In the base joint of a robot arm, a motor beside the axis drives a hollow reducer. This gear passes the motion on, with the robot's wiring running through its middle.

From the reducer's input face:
- The input has a 46 mm pilot, 3 mm long, and six M4 threads on a 76 mm circle.
- A thin ball bearing, 50 × 65 × 7 mm, supports the gear's free end. Its near side lies 12 mm out. It is pressed on before the gear is fitted.
- A fixed cable tube, 40 mm outside, passes through.
- The pinion has 31 teeth of module 1, 20 degrees, with a profile shift of +0.5. Its axis is 70 mm away.
- Torque at the gear peaks at 33 N m, at up to 1,520 rpm, in grease.

We can't grind teeth. 200 a year.

Module 1 and a 70 mm centre distance leave 2 × 70 − 31 = 109 teeth. A shift of −0.5 balances the pinion's, so the distance stays standard.

The teeth are hobbed in 16MnCr5 and case hardened for wear. Their flanks stay as hardened, so the teeth are cut 0.06 mm thin to leave play. The gear is 11 mm wide: the peak of 33 N m at 54.5 mm is 606 N, or 55 N for each millimetre.

The bearing goes on first, so the screws must pass outside it. Their sinks begin at 34.2 mm radius and the bearing ends at 32.5. The sinks are 4.3 mm deep, so the 4 mm heads lie just below the gear's side.

The 46 mm bore fits the input's pilot and leaves 3 mm round the cable tube. Bore and bearing seat are ground after hardening, and a small shoulder keeps the bearing 1 mm off the gear.

The part in build123d (millimetres):

```python
"""Centre gear 1. The reducer's input face lies at z = 94, and the gear's free end, with the bearing, at z = 75."""

import math
from collections import namedtuple
from types import SimpleNamespace as Sizes
from build123d import *

Holes = namedtuple("Holes", "on points d start end kind", defaults=["drill"])
Bore = namedtuple("Bore", "on start steps at", defaults=[(0, 0)])
Track = namedtuple("Track", "on r width angles start end")
Mark = namedtuple("Mark", "on depth")


def circle_of(count, diameter, first=0):
    turns = [math.radians(first + 360 * k / count) for k in range(count)]
    return [(diameter / 2 * math.cos(t), diameter / 2 * math.sin(t)) for t in turns]


LEAD = 0.5  # lead-in chamfer
JOURNAL_FIT = 0.012
PITCH = {3: 0.5, 4: 0.7, 5: 0.8, 6: 1, 8: 1.25, 10: 1}  # M10 is a fine thread
CLEAR = {3: 3.4, 4: 4.5, 5: 5.5, 6: 6.6, 8: 9}
MOTOR_80 = Sizes(name="Motor 80", frame=80, flange=7, lengths=(82, 124, 146), pilot=70, pcd=90, screw=6, screw_length=16, shaft=19, shaft_length=35,
                 key=6, key_top=12, sockets=(69, 135), socket=(12, 22, 22), plugs=((13.8, 9.6, 9), (12.9, 6.9, 6)))
LARGE_DOG = Sizes(foot_r=94, foot=6, foot_angle=14, foot_depth=32, sill=0, r=92.5, track=16, depth=16, bay_r=93, bay=18, anvil=7.5,
                  tube_d=12, tube_wall=1.5, tube_length=40, tube_level=7.5, mouth_r=93)
LARGE = Sizes(name="Large", motor=MOTOR_80, ratio=36.57, pad=56, collar=67, collar_d=156, ring=98, ring_d=202, well_d=52, ports=55, outlet_r=66, dog=LARGE_DOG,
              tube_d=40, tube_bore=35, tube_nose=36.8, tube_seal_d=55, tube_ring=39, bearing=(50, 65), gear_bore=46, gear_width=11, gear_pcd=76, hub_d=84, bore=43,
              back=108, seat=120, flange=140, nose=156, out=160, pilot_d=140, pilot_floor=107, flange_d=181, case_d=140, out_d=120,
              screw=8, screws=12, case_pcd=166, first_screw=0, case_screw=25, case_thread=15.5, out_pcd=96, seal=(160, 12), way_d=48)
THIN_WIDTH = 7  # thin bearings and tube seals
MODULE, PINION_SHIFT, BACKLASH = 1, 0.5, 0.06
GEAR_SINK = 4.3
OUTLET = Sizes(d=6, level=3, thread=9, screw=6, sunk=1, rib_d=16)  # a grease outlet, which this gear doesn't have
MARK = Sizes(width=2, run=6, depth=1, edge=4)  # a notch that marks a joint's zero, which this gear doesn't have
DOWN = Plane((0, 0, 0), x_dir=(-1, 0, 0), z_dir=(0, 0, -1))  # the base joint's axis, pointing down
AXIS_1 = Sizes(number=1, unit=LARGE, on=DOWN, teeth=(31, 109))


def bearing_start(unit):
    return unit.collar + THIN_WIDTH + 1


def gear_start(unit):
    return bearing_start(unit) + THIN_WIDTH + 1


COUNTERSINK_D = 9  # ISO 10642 M4


def gear_holes(unit):
    points, start = circle_of(6, unit.gear_pcd), gear_start(unit)
    return [Holes(Plane.XY, points, CLEAR[4], start, start + unit.gear_width), Holes(Plane.XY, points, 7.5, start, start + GEAR_SINK, "sink")]


def outline(points):
    """A polygon; a third number rounds that corner."""
    with BuildSketch() as sketch:
        Polygon(*[p[:2] for p in points], align=None)
        for x, y, radius in (p for p in points if len(p) == 3):
            fillet(sketch.vertices().sort_by_distance((x, y, 0))[0], radius)
    return sketch.face()


def turned(points, on=Plane.XY, at=(0, 0)):
    """The half section (radius, z) revolved."""
    return on * Pos(*at) * Solid.revolve(Plane.XZ * outline(points), 360, Axis.Z)


def track_outline(t):
    with BuildSketch() as sketch:
        SlotArc(Edge.make_circle(t.r, start_angle=t.angles[0], end_angle=t.angles[1]), t.width)
    return sketch.face()


def track_solid(t):
    return t.on * Solid.extrude(Pos(0, 0, t.start) * track_outline(t), (0, 0, t.end - t.start))


def mark_solid(mark):
    with BuildSketch() as sketch:
        SlotCenterPoint((MARK.run / 2, 0), (0, 0), MARK.width)
    return mark.on * Solid.extrude(Pos(0, 0, -mark.depth) * sketch.face(), (0, 0, mark.depth + 1))


def drilled_depth(holes):
    """A blind thread is drilled three pitches deeper, a blind reamed hole 1.5 mm."""
    return abs(holes.end - holes.start) + {"tap": 3 * PITCH.get(holes.d, 0), "ream blind": 1.5}.get(holes.kind, 0)


def drill_size(holes):
    return holes.d - PITCH[holes.d] if holes.kind.startswith("tap") else holes.d - 0.2 if holes.kind.startswith("ream") else holes.d


def bore_steps(bore):
    """Diameter, mouth and floor of each step; a step's mouth is the floor before it, unless it names its own."""
    floors = [bore.start, *[step[1] for step in bore.steps]]
    return [(step[0], step[2] if len(step) == 3 else before, step[1]) for step, before in zip(bore.steps, floors)]


def cutters(*features):
    """The metal that tracks, marks, bores with their lead-ins, and holes take away."""
    solids = []
    for f in features:
        if isinstance(f, (Track, Mark)):
            solids.append(track_solid(f) if isinstance(f, Track) else mark_solid(f))
            continue
        if isinstance(f, Bore):
            for d, mouth, floor in bore_steps(f):
                lead = math.copysign(LEAD, floor - mouth)
                solids.append(turned([(0, mouth), (d / 2 + LEAD, mouth), (d / 2, mouth + lead), (d / 2, floor), (0, floor)], f.on, f.at))
            continue
        way = math.copysign(1, f.end - f.start)
        section = [(0, f.start), (f.d / 2, f.start), (f.d / 2, f.end)]
        if f.kind == "countersink":
            section[1:2] = [(COUNTERSINK_D / 2, f.start), (f.d / 2, f.start + way * (COUNTERSINK_D - f.d) / 2)]
        if f.kind == "tap mouth":
            section[2:] = [(f.d / 2, f.start + way * OUTLET.thread), (drill_size(f) / 2, f.start + way * OUTLET.thread), (drill_size(f) / 2, f.end)]
        if f.kind in ("tap", "ream blind"):
            section += [(drill_size(f) / 2, f.end), (drill_size(f) / 2, f.start + way * drilled_depth(f))]
        hole = turned([*section, (0, section[-1][1])])
        solids += [f.on * Pos(*p) * hole for p in f.points]
    return solids


def broken(section, edge=LEAD):
    """A half section with its outside corners chamfered where it names them: (radius, z, True)."""
    points = []
    for k, p in enumerate(section):
        corner = Vector(*p[:2])
        near = [corner + (Vector(*q[:2]) - corner).normalized() * edge for q in (section[k - 1], section[(k + 1) % len(section)])]
        points += [(q.X, q.Y) for q in near] if len(p) == 3 else [p]
    return points


def gear_outline(teeth, shift):
    """Involute teeth of 20 degrees, hobbed and case-hardened; their flanks aren't ground"""
    pitch, angle = MODULE * teeth / 2, math.radians(20)
    base, root, tip = pitch * math.cos(angle), pitch + MODULE * (shift - 1.25), pitch + MODULE * (shift + 1)
    involute = lambda a: math.tan(a) - a
    half = lambda r: (MODULE * (math.pi / 2 + 2 * shift * math.tan(angle)) - BACKLASH) / (2 * pitch) + involute(angle) - involute(math.acos(base / r))
    at = lambda r, k, side: Vector(r, 0).rotate(Axis.Z, 360 * k / teeth + side * math.degrees(half(r)))
    edges = []
    for k in range(teeth):
        edges += [Edge.make_three_point_arc(*[at(r, k, -1) for r in (root, (root + tip) / 2, tip)]), Edge.make_three_point_arc(*[at(tip, k, side) for side in (-1, 0, 1)]),
                  Edge.make_three_point_arc(*[at(r, k, 1) for r in (tip, (root + tip) / 2, root)]), Edge.make_line(at(root, k, 1), at(root, k + 1, -1))]
    return Face(Wire(edges))


def gear_section(axis, stock=0):
    """The centre gear's blank; stock is left for grinding its bore and bearing seat."""
    u = axis.unit
    bore, seat, tip, start, face = u.gear_bore / 2 - stock, (u.bearing[0] + JOURNAL_FIT) / 2 + stock, MODULE * (axis.teeth[1] / 2 + 1 - PINION_SHIFT), bearing_start(u), gear_start(u)
    shoulder = u.bearing[0] / 2 + 1.8
    return broken([(bore, start, True), (seat, start, True), (seat, face - 1), (shoulder, face - 1), (shoulder, face), (tip, face), (tip, face + u.gear_width), (bore, face + u.gear_width, True)], 0.4 + stock)


axis = AXIS_1

u = axis.unit
with BuildPart() as gear:
    add(turned([(min(r, u.gear_pcd / 2 + 8), z) for r, z in gear_section(axis)]))
    with BuildSketch(Plane.XY.offset(gear_start(u))):
        add(gear_outline(axis.teeth[1], -PINION_SHIFT))
        Circle(u.gear_pcd / 2 + 6, mode=Mode.SUBTRACT)
    extrude(amount=u.gear_width)
    add(cutters(*gear_holes(u)), mode=Mode.SUBTRACT)

result = gear.part
```
